- Keeps an arm of a scissor lift from sliding off the end of its pivot pin.
- Pin: 40 across, with an M8 thread in the centre of its end face. The arm's bearing bush is 44 across outside. At some pivots a shim ring, 56 across, lies between arm and cap.
- Pin end and the face of arm or shim are level within 0.1, which is the arm's play.
- At the top of the lift's travel one pivot comes up to an inductive switch, 18 across, whose face is 7.9 from the pin's end. The pin's axis stops 27.5 short of the switch's. The switch must sense the cap's edge, and nothing may touch it.
- Load: up to 1.2 kN along the pin, when the table above is driven sideways.
- Inside a bellows, with a little grease and dust.
- 320 a year.

A plain disc is enough, clamped to the pin by one M8 screw. It is 56 mm across, the same as the shim ring, so it reaches 6 mm past the bush onto the arm and keeps the bush in.

The switch settles the material and the thickness. An inductive switch senses steel from farthest off, and 6 mm leaves 1.9 mm of air in front of it. Only the cap's edge comes in front of the switch, and even a raised screw head would miss it by over 10 mm. The screw is countersunk so that no head stands out toward the bellows. Its countersink is about 4.5 mm deep, which leaves 1.5 mm of straight hole below it.

The disc clamps against the pin, not the arm, so the arm keeps its play. 1.2 kN is small for an M8.

It is laser-cut from S235 plate, drilled, countersunk and zinc-plated. At 320 a year that needs no tool, and turning would add nothing, since no diameter has to fit.

The part in FreeCAD (millimetres):

```python
"""Pin cap."""

import FreeCAD as App
import Part
from FreeCAD import Vector

CLEAR = {3: 3.4, 4: 4.5, 5: 5.5, 6: 6.6, 8: 9, 10: 11, 12: 13.5, 16: 17.5, 20: 22}
SUNK = 2.24  # a countersunk head is this many diameters across

PIN_CAP = (56, 6)

cap = Part.makeCylinder(PIN_CAP[0] / 2, PIN_CAP[1])
hole = Part.makeCylinder(CLEAR[8] / 2, PIN_CAP[1] + 2, Vector(0, 0, -1))

# 90 degree countersink: as deep to its tip as its radius
sunk = SUNK * 8 / 2
head = Part.makeCone(0, sunk, sunk, Vector(0, 0, PIN_CAP[1] - sunk))

result = cap.cut(hole).cut(head)
Part.show(result)
```
